When a flying crane tilts, 50 kg of kerosene runs to one end of its tank and shifts the balance. This part slows that flow.
- The tank is welded from 1.5 mm sheet of aluminium 5052. Inside it is 377 mm wide between flat walls and 262 mm high.
- The part stands across the tank, 110 mm from the middle, from floor to lid.
- A lengthwise partition meets it on the tank's centre line, so a strip at least 60 mm wide must stay solid there.
- The lid goes on last, and nobody can reach inside after that, yet the part must also hold the lid.
- Fuel must drain past it to the last drop, and air must pass at the top.
- Twenty a year, two per tank.

The tank is welded 5052, so the baffle is the same alloy in the same 1.5 mm sheet. It welds without trouble and the thicknesses match.

It fills the whole section, 377 × 262 mm, and four 100 mm holes open about a third of it. Fuel can level out slowly but cannot surge as one mass. The holes stand in two columns 190 mm apart, which leaves a solid strip 90 mm wide for the lengthwise partition.

All four corners are cut off at 25 mm. The lower cuts let the last fuel drain along the floor, the upper ones let air through, and they keep clear of the tank's corner seams.

Three tabs, 30 mm long, stand 1.5 mm above the top edge. They go through slots in the lid and are welded from outside, so no one needs to reach in. The blank is cut by laser and needs no bending.

The part in CadQuery (millimetres):

```python
"""Tank baffle, drawn lying flat: x runs across the tank and y up to the lid; the origin is midway between the walls and between floor and lid."""

import cadquery as cq

TANK_R = 190
TANK_H = 262
TANK_T = 1.5
BAFFLE_HOLE = 100
BAFFLE_CORNER = 25
BAFFLE_PITCH = (190, 116)
TAB_L = 30
CROSS_TABS = (-130, 0, 130)
width = 2 * (TANK_R - TANK_T)
columns = 2
tabs = CROSS_TABS

tab_strips = (
    cq.Workplane("XY")
    .pushPoints([(x, TANK_H / 2) for x in tabs])
    .box(TAB_L, 2 * TANK_T, TANK_T)
)

plate = (
    cq.Workplane("XY")
    .box(width, TANK_H, TANK_T)
    .edges("|Z")
    .chamfer(BAFFLE_CORNER)
    .union(tab_strips)
    .faces(">Z")
    .workplane(origin=(0, 0, 0))
    .rarray(*BAFFLE_PITCH, columns, 2)
    .hole(BAFFLE_HOLE)
)

result = plate
```
